- Holds a robot's main circuit board on the flat plastic end of a servo, with no screws.
- Datum: the board's centre; x across, y to the rear. The board is 32 × 40 mm.
- The servo's end covers x = −6.1 to 6.1 and y = −20.5 to 2.3.
- Soldered pins stand 1.4 mm out of the board's underside:
  - two blocks of 3 × 3 at 2.54 mm pitch, centred at x = −1, y = ±14.74;
  - a pair 2.54 mm apart, centred at x = 10.5, y = −12.2;
  - rows at y = ±8, with x = −4.62, 0.46, 5.54 and 10.62;
  - two at x = −5.5, y = ±2.54.
- Two more pins, clipped to 0.5 mm, stand at x = −9.7, y = −18.5 and −13.5; the other clipped pins lie further out, toward the board's edge.
- Another servo stands just ahead of the board, at y = −20.6.
- The board must lie level and its pins must not touch the servo.
- It carries about 15 g and the tug of its leads. One per robot, 3,000 a year.

The pins decide both thickness and outline. Foam tape 3 mm thick leaves 1.6 mm between the 1.4 mm pins and the servo. Thin tape would let them touch.

Foam pressed onto solder points would lift the board unevenly, so the pad is cut out round them. The front block has a square window of 7.6 mm, the pair a slot, and the ten single pins round holes of 2.5 mm. The rear block falls on the pad's edge, where a notch is enough. The two clipped pins stand out only 0.5 mm and press into the foam.

The pad measures 25 × 35 mm, and its front edge lines up with the end of the servo's case. About 200 mm² of tape is left on the servo after the windows, plenty for a 15 g board. The rest sticks to the board only.

All openings go straight through, so one die cuts the whole pad from double-sided tape. Corners have a 1 mm radius.

The part in CadQuery (millimetres):

```python
"""Back pad."""

import cadquery as cq

PAD_R = 1
BACK_PAD_T, BACK_PAD, BACK_PAD_AT = 3, (25, 35), (2, -3)  # its middle, from the board's centre
PAD_WINDOW = 2.5  # the back pad is cut out so wide round the headers' tails and their solder
PITCH = 2.54
HEADER_X, HEADER_Y = -1, 12.2  # the signal rows; supply and ground lie further out
SPARE_AT = (10.5, -HEADER_Y)
CONTROLLER_X = 3.5  # middle of the small controller board, which the ten single pins carry above the main one
POST_PITCH = 2 * PITCH  # its pads lie at the pitch of stock header strips, not on single posts
POST_ROWS, POST_END = [(-0.5, -8), (-0.5, 8)], (-9, 0)  # middles of the analog, the digital and the supply strip


def row(middle, count, pitch=PITCH):
    """Pins in a row along x."""
    return [(middle[0] + (k - (count - 1) / 2) * pitch, middle[1]) for k in range(count)]


SENSOR_ROWS, SERVO_ROWS = ([(HEADER_X, s * (HEADER_Y + k * PITCH)) for k in range(3)] for s in (-1, 1))
POSTS = [*(p for middle in POST_ROWS for p in row(middle, 4, POST_PITCH)), *((POST_END[0], POST_END[1] + s * POST_PITCH / 2) for s in (-1, 1))]
CARRIER_POSTS = [(CONTROLLER_X + x, y) for x, y in POSTS]
PAD_WINDOWS = [(SENSOR_ROWS[1], (2 * PITCH + PAD_WINDOW,) * 2), (SPARE_AT, (PITCH + PAD_WINDOW, PAD_WINDOW))]
PAD_NOTCH = (SERVO_ROWS[1], (2 * PITCH + PAD_WINDOW,) * 2)

tape = cq.Workplane("XY").moveTo(*BACK_PAD_AT).rect(*BACK_PAD).extrude(BACK_PAD_T)
for middle, size in [*PAD_WINDOWS, PAD_NOTCH]:
    tape = tape.cut(cq.Workplane("XY").moveTo(*middle).rect(*size).extrude(BACK_PAD_T))
tape = tape.edges("|Z").fillet(PAD_R)
posts = cq.Workplane("XY").pushPoints(CARRIER_POSTS).circle(PAD_WINDOW / 2).extrude(BACK_PAD_T)

result = tape.cut(posts)
```
